A cam arm on a hose coupling swings on this pin, between two aluminium ears that are each 9 mm thick, 12 mm apart and 30 mm over their outer faces. The ears have 6.5 mm reamed holes in line, one of them countersunk to 7.2 mm at its outer face, and the arm's hub is 11 mm wide with a 6.6 mm hole. At proof pressure the hub loads the pin with 3,600 N across its axis; the pin must go in from one side, must not work its way out as the arm turns, and lives outdoors among water, fuel and oil, with 10,000 needed a year.

Bending decides the material. Taken as a beam between the ears' centres, 21 mm apart, the pin sees 3,600 x (21/4 - 11/8) / 26.6 = 525 MPa. With the load at the ears' inner edges it sees 220. The truth lies between, so I specify cold-drawn 304 with 450 MPa proof stress and ask for a proof test. Annealed wire, at about 230 MPa, is not allowed.

The pin is 6.47 mm in diameter: 0.03 mm free in the ears and 0.13 mm in the hub. A knurl rolled up to 6.6 mm grips the countersunk ear by 0.1 mm, so no head or clip is needed. It is 8 mm long and ends inside the 9 mm ear, clear of the hub. The smooth end goes in first.

At 30.5 mm long, it stands 0.25 mm proud at each side. Each blank is cut from wire, then sized and chamfered in one blow.

The model, in FreeCAD:

```python
"""Pivot pin."""

import FreeCAD as App
import Part
from FreeCAD import Vector

PIN_HOLE, PIN_L, PIN_EDGE = 6.5, 30.5, 0.4
PIN_D = PIN_HOLE - 0.03
KNURL_D = PIN_HOLE + 0.1
KNURL_L = 8
KNURL_LEAD = 0.5

# the knurled end is drawn plain over its crests
profile = Part.makePolygon([
    Vector(0, 0, 0),
    Vector(KNURL_D / 2 - PIN_EDGE, 0, 0),
    Vector(KNURL_D / 2, 0, PIN_EDGE),
    Vector(KNURL_D / 2, 0, KNURL_L),
    Vector(PIN_D / 2, 0, KNURL_L + KNURL_LEAD),
    Vector(PIN_D / 2, 0, PIN_L - PIN_EDGE),
    Vector(PIN_D / 2 - PIN_EDGE, 0, PIN_L),
    Vector(0, 0, PIN_L),
    Vector(0, 0, 0),
])
result = Part.Face(profile).revolve(Vector(0, 0, 0), Vector(0, 0, 1), 360)

Part.show(result)
```
